- A 1 kg battery is strapped on top of a quadcopter's body. This part keeps it from sliding and from resting on screw heads.
- It lies on a flat plate 45 mm wide. Datum: the plate's centre line, x forward from the middle of the body.
- Openings in the plate that must stay open: 17.5 mm holes at x -58 and 50; slots 3 mm wide across the plate at x -27.5 (17 long) and -10.5 (24 long); strap slots 24 x 3 mm, lengthwise, at (14, ±9.5).
- Screw heads 5.7 mm across and 1.65 mm high stand at (±29.5, ±15).
- Leave the plate free behind x -88 and ahead of x 73.
- Outdoor use in dry weather.
- Quantity: 1,000 yearly.

Grip and a soft seat call for rubber, and EPDM stands sun and weather. The shape is flat, so one stroke of a steel-rule die cuts outline and openings together; the pad sticks on with its own adhesive.

The screw heads decide the thickness. They stand 1.65 mm high, so 2 mm of rubber holds the battery 0.35 mm above them before it compresses. Holes of 7 mm clear the 5.7 mm heads all round.

The pad uses the plate's full 45 mm width and runs from x -72 to 65, so it supports 137 mm of battery. Its corners are cut off by 11 mm.

All air holes and strap slots repeat those of the plate. The narrowest strip left, between a strap slot and a screw hole, is 2.4 mm, still wider than the sheet is thick, so it survives cutting and handling.

The model, in OpenSCAD:

```openscad
// Battery pad.

$fn = 96;

BODY_W = 45;
PAD_T = 2;
CORNERS = [[-1, -1], [1, -1], [-1, 1], [1, 1]];  // rear right, front right, rear left, front left

MID_POST = [29.5, 15];
ROOF_HOLES_X = [-58, 50];
ROOF_HOLE_D = 17.5;
ROOF_SLOTS = [[-27.5, 17], [-10.5, 24]];  // x, length across
STRAP_SLOT = [14, 9.5];
STRAP_SLOT_L = 24;
SLOT_W = 3;
PAD_X0 = -72;
PAD_X1 = 65;
PAD_CORNER = 11;
PAD_CORNER_R = 2;
PAD_SCREW_D = 7;
PAD_HALF = [
    [PAD_X0, BODY_W / 2 - PAD_CORNER],
    [PAD_X0 + PAD_CORNER, BODY_W / 2],
    [PAD_X1 - PAD_CORNER, BODY_W / 2],
    [PAD_X1, BODY_W / 2 - PAD_CORNER]
];

function both_sides(half) = concat(
    [for (p = half) [p[0], -p[1]]],
    [for (i = [len(half) - 1 : -1 : 0]) half[i]]
);

// A closed outline through points, its corners rounded.
module rounded(points, radius) {
    offset(r = radius) offset(delta = -radius) polygon(points);
}

// A slot along x, length measured over its round ends.
module slot(length, width) {
    hull()
        for (side = [-1, 1])
            translate([side * (length - width) / 2, 0]) circle(d = width);
}

// The holes and strap slots that the top plate and its pad share.
module roof_openings() {
    for (x = ROOF_HOLES_X)
        translate([x, 0]) circle(d = ROOF_HOLE_D);
    for (s = ROOF_SLOTS)
        translate([s[0], 0]) rotate(90) slot(s[1], SLOT_W);
    for (side = [-1, 1])
        translate([STRAP_SLOT[0], side * STRAP_SLOT[1]]) slot(STRAP_SLOT_L, SLOT_W);
}

// self-adhesive rubber; the fine grain of its face is left off
module pad() {
    linear_extrude(height = PAD_T)
        difference() {
            rounded(both_sides(PAD_HALF), PAD_CORNER_R);
            roof_openings();
            for (c = CORNERS)
                translate([c[0] * MID_POST[0], c[1] * MID_POST[1]]) circle(d = PAD_SCREW_D);
        }
}

pad();
```
